This removable piece closes the underside of a flooded towed body of 500 mm outside diameter, from the middle seam at x = 0 to the nose joint at x = 1,050, and reaches 33° up each side from the keel, where it meets the side panels. Frame straps of 245.8 outer radius lie behind those seams, with M6 threads 3.2° below them at x = 16, 522 and 1,024; the screws also earth the panel to the frame and its anodes. Frame rings at x = 0, 505, 765 and 1,046 divide the hull into three bays that must all drain when it is hoisted, and a rubber saddle 70 wide, centred at x = 765 under the 15 thick ring there, presses on the panel with up to 7.4 kN in a hard landing; five are needed a year, for sea water.

Nothing but water and the saddle loads this panel, so it is plain sheet: 4 mm 5052 aluminium, cut flat, rolled to one radius and painted. The inner radius of 246 mm leaves 0.2 mm over the frame for paint.

The saddle's 7.4 kN spreads over 70 × 272 mm, about 0.39 MPa. The ring above is 15 mm thick, so 27.5 mm of sheet overhangs it on each side and bends: 0.39 × 27.5² / 2 = 147 N·mm on each millimetre, or about 55 MPa in 4 mm sheet, a third of the 160 MPa at which 5052-H32 may yield.

Drains of 25 mm stand every 150 mm from x = 70 to 970, in three rows: one on the keel and one 21° to each side. Every bay has at least two stations, and the nearest hole, with its broken rim, clears the saddle by 6.8 mm.

Six M6 screws in 6.6 mm holes hold the panel. The seats under their heads are kept free of paint, for the earth. Half of a 0.5 mm gap is taken off at each side seam and at the middle seam, and 0.5 mm at the nose. Edges and drains are lightly broken, because paint is thin on a sharp edge. The drains are countersunk from both faces before the panel is painted: from outside alone, their inner rims would stay sharp. The sheet curves and a countersink doesn't, so each is sunk until the break is about 0.4 mm where it is least; elsewhere it stays under 0.8 mm.

The part in build123d (millimetres):

```python
"""Fore belly panel.

Drawn about the hull's axis, x forward from the middle seam. Clock angles run round that axis from the crown, so the keel is at 180.
"""

import math
from build123d import *

HULL_R = 250
SKIN = 4  # painted 5052 sheet
SKIN_R = HULL_R - SKIN
SEAM = 0.5
EDGE_BREAK = 0.3  # on the cut edges of skin and cradle that a hand meets
NOSE_X = 1050
BILGE = 147  # clock of the seam between side and belly panels
HOLE_BREAK = 0.4  # a touch of the countersink takes the burr off flooding holes and drains
SCREW_CLOCK = 3.2  # skin screws stand so far to each side of a seam
FORE_BILGE_SCREWS = [16, 522, 1024]
DRAIN_D, DRAIN_CLOCK, DRAIN_PITCH = 25, 21, 150
FORE_DRAINS = [70 + DRAIN_PITCH * k for k in range(7)]
WINDOW_D = 100  # in the aft belly panel only
CRADLE_X, SADDLE_X = 45, 720
SADDLES = [CRADLE_X + way * SADDLE_X for way in (-1, 1)]  # a ring stands over each saddle of the cradle
SENSOR_X = -790
BAND_W = 70
CLEAR = {3: 3.4, 4: 4.5, 5: 5.5, 6: 6.6, 8: 9, 10: 11, 12: 13.5, 16: 17}


def sin(degrees):
    return math.sin(math.radians(degrees))


def cos(degrees):
    return math.cos(math.radians(degrees))


def arc_degrees(length, radius):
    return math.degrees(length / radius)


def clock_yz(radius, clock):
    return (-radius * sin(clock), radius * cos(clock))


def radial(x, clock, radius):
    """A place on the hull, its z pointing outward."""
    return Rot(clock, 0, 0) * Pos(x, 0, radius)


def sector(inner, outer, first, last, plane=Plane.XY):
    """Part of a ring between two clock angles."""
    middle = (first + last) / 2
    with BuildSketch(plane) as sketch:
        with BuildLine():
            for radius in (inner, outer):
                ThreePointArc(*[clock_yz(radius, clock) for clock in (first, middle, last)])
            for clock in (first, last):
                Line(clock_yz(inner, clock), clock_yz(outer, clock))
        make_face()
    return sketch.sketch


def rolled_hole(x, clock, diameter, middle_r):
    """Sections of a large hole that is cut in the flat and then rolled: its sides point at the axis."""
    sections = []
    for radius in (middle_r - 12, middle_r + 12):
        with BuildSketch(Plane(radial(x, clock, radius))) as sketch:
            Ellipse(diameter / 2, radius * math.tan(diameter / 2 / middle_r))
        sections.append(sketch.sketch)
    return sections


def sheet_edges(builder):
    """The cut edges of a flat or rolled sheet, on both of its faces."""
    return builder.faces().sort_by(SortBy.AREA)[-2:].edges()


SEAM_CLOCK = arc_degrees(SEAM / 2, HULL_R)
FORE_SPAN = (SEAM / 2, NOSE_X - SEAM)
SKIN_MID_R = HULL_R - SKIN / 2
DRAIN_DROP = HULL_R - math.sqrt(HULL_R**2 - (DRAIN_D / 2) ** 2)  # the rolled sheet falls away so far at a drain's sides


def belly_screws(stations):
    return [(x, clock) for x in stations for clock in (BILGE + SCREW_CLOCK, 360 - BILGE - SCREW_CLOCK)]


def belly_drains(stations):
    """A row to each side, and one on the keel wherever no saddle lies under it."""
    keel = [x for x in stations if all(abs(x - saddle) > (BAND_W + DRAIN_D) / 2 for saddle in SADDLES)]
    return [(x, 180 + way * DRAIN_CLOCK) for x in stations for way in (-1, 1)] + [(x, 180) for x in keel]


def belly_panel(span, drains, stations, window=False):
    with BuildPart() as panel:
        extrude(sector(SKIN_R, HULL_R, BILGE + SEAM_CLOCK, 360 - BILGE - SEAM_CLOCK, Plane.YZ.offset(span[0])), span[1] - span[0], dir=(1, 0, 0))
        chamfer(sheet_edges(panel), EDGE_BREAK)
        if window:
            loft(rolled_hole(SENSOR_X, 180, WINDOW_D, SKIN_MID_R), mode=Mode.SUBTRACT)
            fillet(sheet_edges(panel).filter_by(GeomType.BSPLINE), EDGE_BREAK)
        with Locations(*[radial(x, clock, HULL_R) for x, clock in belly_drains(drains)]):
            CounterSinkHole(DRAIN_D / 2, DRAIN_D / 2 + DRAIN_DROP + HOLE_BREAK, 2 * SKIN, 90)
        with Locations(*[radial(x, clock, SKIN_R + HOLE_BREAK) for x, clock in belly_drains(drains)]):
            Cone(DRAIN_D, 0, DRAIN_D, mode=Mode.SUBTRACT)  # breaks the inner rim; at half its height it is as wide as the drain
        with Locations(*[radial(x, clock, HULL_R) for x, clock in belly_screws(stations)]):
            Hole(CLEAR[6] / 2, 2 * SKIN)
    return panel.part


FORE_BELLY = dict(span=FORE_SPAN, drains=FORE_DRAINS, stations=FORE_BILGE_SCREWS)

result = belly_panel(**FORE_BELLY)
```
